Sixty times a year we mount a depth camera on the bridge above a transport robot, looking forward and 25° down. Design its holder.

Datum: robot centre line, floor level, y to the rear from the drive wheels' axle. The bridge is a 20 x 20 mm slotted profile that runs across, centred at y 80 with its top at z 1,415. Its top slot takes M4 sliding nuts; use two, at x ±11. The camera is 36 mm wide, 36 high and 40 long, with a lens ring 34 mm across that stands out another 10 mm in front, and weighs 110 g. It has two M4 threads in its top, 22 mm apart and 21 mm from its rear face. The cable leaves at the middle of its right side (+x). The camera must hang in front of the bridge and clear it. A raised crate passes below, up to z 1,313. The only load is the jolt of driving over 5 mm sills in a dry hall.

With 110 g to hold, one folded strip is enough: 3 mm 5052, laser-cut, bent once and tumbled. Since the viewing angle is fixed, the bend itself sets the 25°, and no hinge can work loose on the sills.

The strip is 40 mm wide, 2 mm more than the camera on each side. Its flat part lies on the profile and runs forward to a bend at y 62, 8 mm ahead of the profile. From there 49 mm slopes down, and the camera hangs beneath it, starting 9 mm past the bend. The camera's tilted rear face leans back toward the bridge, so this offset is needed: about 8 mm stays free at the profile's lower edge.

All four holes are 4.5 mm. The lens end stays about 45 mm above the raised crate.

CAD program (CadQuery, mm):

```python
"""Camera bracket."""

import math
import cadquery as cq

POST_AT = (295, 80)
BRIDGE = 20
BRIDGE_TOP = 1415
CAMERA, CAMERA_L, CAMERA_TILT, CAMERA_KNEE, CAMERA_T = 36, 40, 25, 62, 3
CAMERA_SCREW_X, CAMERA_SCREW_AT, CAMERA_START = 11, 30, 9
THROUGH = {3: 3.4, 4: 4.5, 5: 5.5, 6: 6.6, 8: 9}  # ISO 273 medium
SIDES = (-1, 1)

TILT = math.radians(CAMERA_TILT)
CAMERA_PLACE = cq.Plane(
    origin=(0, CAMERA_KNEE, BRIDGE_TOP),
    xDir=(1, 0, 0),
    normal=(0, -math.sin(TILT), math.cos(TILT)),
)  # its -y is the line of sight


def make_camera_bracket():
    reach = CAMERA_START + CAMERA_L
    tip = CAMERA_PLACE.toWorldCoords((0, -reach, 0))
    tip_top = CAMERA_PLACE.toWorldCoords((0, -reach, CAMERA_T))
    end = POST_AT[1] + BRIDGE / 2
    top = BRIDGE_TOP + CAMERA_T
    knee_top = CAMERA_KNEE - CAMERA_T * math.tan(TILT / 2)

    bracket = (
        cq.Workplane("YZ")
        .polyline([
            (tip.y, tip.z),
            (CAMERA_KNEE, BRIDGE_TOP),
            (end, BRIDGE_TOP),
            (end, top),
            (knee_top, top),
            (tip_top.y, tip_top.z),
        ])
        .close()
        .extrude(CAMERA / 2 + 2, both=True)
    )

    # inside radii equal the thickness
    bracket = (
        bracket
        .edges(cq.selectors.NearestToPointSelector((0, CAMERA_KNEE, BRIDGE_TOP)))
        .fillet(CAMERA_T)
        .edges(cq.selectors.NearestToPointSelector((0, knee_top, top)))
        .fillet(2 * CAMERA_T)
    )

    return (
        bracket
        .copyWorkplane(cq.Workplane("XY", origin=(0, POST_AT[1], BRIDGE_TOP)))
        .pushPoints([(s * CAMERA_SCREW_X, 0) for s in SIDES])
        .circle(THROUGH[4] / 2)
        .cutBlind(CAMERA_T)
        .copyWorkplane(cq.Workplane(CAMERA_PLACE))
        .pushPoints([(s * CAMERA_SCREW_X, -CAMERA_SCREW_AT) for s in SIDES])
        .circle(THROUGH[4] / 2)
        .cutBlind(CAMERA_T)
    )


result = make_camera_bracket()
```
